This bracket carries a stereo camera on a robot arm's wrist and is pushed through vine leaves all day, in sun and rain. It bolts to an ISO 9409-1-50-4-M6 tool face: 63 mm across, four M6 threads on a 50 mm circle, a 31.5 mm recess and a 6 mm pin on the same circle, midway between two threads and on the side where the camera goes. The camera measures 125 × 26 × 30 mm and weighs 100 g; the centre of its 125 × 26 mm back must sit 84 mm to the side of the tool axis and 74 mm ahead of the face, turned to look 20° outward. It has one M6 thread in the middle of a long side, 7 mm from the back, and its cable plugs into the end nearer the tool axis. Ten a year.

The camera weighs little, so stiffness and snagging matter more than strength. I print the bracket in PA12 as one piece, since a web, a sloping cradle and a flange at 20° to it would otherwise be three parts to join.

A 6 mm web runs from flange to cradle, with a 4 mm rim widened to 16 mm that stiffens it sideways. The web is closed: three holes, one of 12 mm and two of 8 mm, would lighten it by only 1.3 g, and a shoot or tendril could hook into them. The flange is 10 mm thick, with a spigot for the recess and a hole for the pin, so the camera returns to the same angle within 0.7° either way: spigot and pin each have 0.3 mm of play, 25 mm apart. Its aim must be calibrated again whenever the bracket has been off.

The camera rests on a 4 mm ledge against a back wall 14 mm high, and one M6 screw through that wall holds it. A rounded cheek, 30 by 50 mm, closes the outer end and fends off leaves. The inner end stays open for the plug.

CAD program (CadQuery, mm):

```python
"""Camera wedge."""

import cadquery as cq

CLEAR = {2: 2.4, 2.5: 2.9, 3: 3.4, 4: 4.5, 5: 5.5, 6: 6.6, 8: 9}  # ISO 273
TOOL_FACE = 63
TOOL_CIRCLE = 50
TOOL_RECESS = 31.5
TOOL_PIN = 6
ADAPTER = 10
STEREO = (125, 26, 30)
STEREO_SCREW = 7
WEDGE_AT, WEDGE_TILT, WEDGE_WEB, WEDGE_WALL, WEDGE_RIB, WEDGE_LEDGE, WEDGE_CHEEK = (84, 0, 74), 20, 6, 4, 16, 14, (-24, 26)


def add_adapter(body):
    """Mates with ISO 9409-1-50-4-M6."""
    flange = cq.Workplane("XY").circle(TOOL_FACE / 2).extrude(ADAPTER).faces(">Z").edges().chamfer(1)
    spigot = cq.Workplane("XY").circle((TOOL_RECESS - 0.3) / 2).extrude(-4).faces("<Z").edges().chamfer(0.8)
    screws = cq.Workplane("XY").polarArray(TOOL_CIRCLE / 2, 45, 360, 4).circle(CLEAR[6] / 2).extrude(ADAPTER)
    pin = cq.Workplane("XY").center(TOOL_CIRCLE / 2, 0).circle((TOOL_PIN + 0.3) / 2).extrude(7)
    return body.union(flange).union(spigot).cut(screws).cut(pin)


WEDGE_SEAT = cq.Location(cq.Vector(*WEDGE_AT), cq.Vector(0, 1, 0), WEDGE_TILT)


def wedge_outline(y=0):
    """From the adapter out to the back of the camera's cradle."""
    half, root = STEREO[0] / 2, TOOL_FACE / 2 - 6
    corners = ((half + WEDGE_WALL, WEDGE_CHEEK[0] + 2), (half + WEDGE_WALL, -1), (-half, -1))
    spots = [(WEDGE_SEAT * cq.Location(cq.Vector(x, 0, z))).toTuple()[0] for x, z in corners]
    points = [(-root, ADAPTER - WEDGE_WALL), (root, ADAPTER - WEDGE_WALL)] + [(spot[0], spot[2]) for spot in spots]
    return cq.Workplane("XZ", origin=(0, y, 0)).polyline(points).close()


def make_cradle():
    """The camera's ledge, back wall and cheek, in the frame of its seat."""
    long, wide, _ = STEREO
    corner = (-long / 2, -wide / 2 - WEDGE_WALL, -WEDGE_WALL)
    back = cq.Workplane("XY", origin=corner).box(long + 1, wide + WEDGE_WALL, WEDGE_WALL, centered=False)
    ledge = cq.Workplane("XY", origin=corner).box(long + 1, WEDGE_WALL, WEDGE_WALL + WEDGE_LEDGE, centered=False)
    cheek = (
        cq.Workplane("YZ", origin=(long / 2 + 1, -WEDGE_WALL / 2, sum(WEDGE_CHEEK) / 2))
        .rect(wide + WEDGE_WALL, WEDGE_CHEEK[1] - WEDGE_CHEEK[0])
        .extrude(WEDGE_WALL)
        .edges("|X")
        .fillet(6)
    )
    screw = (
        cq.Workplane("XZ", origin=(0, -wide / 2, STEREO_SCREW))
        .circle(CLEAR[6] / 2)
        .extrude(WEDGE_WALL)
    )
    return back.union(ledge).union(cheek).cut(screw)


def make_camera_wedge():
    """A ribbed web holds the camera beside the tool's axis, on a ledge and against a back wall, with a cheek that fends off leaves."""
    pocket = (
        wedge_outline(-WEDGE_WEB / 2)
        .offset2D(-WEDGE_WALL, "intersection")
        .extrude(WEDGE_RIB)
        .edges("|Y")
        .fillet(3)
    )
    web = wedge_outline().extrude(WEDGE_RIB / 2, both=True).cut(pocket).cut(pocket.mirror("XZ"))
    cradle = cq.Workplane(obj=make_cradle().val().moved(WEDGE_SEAT))
    return add_adapter(web).union(cradle)


result = make_camera_wedge()
```
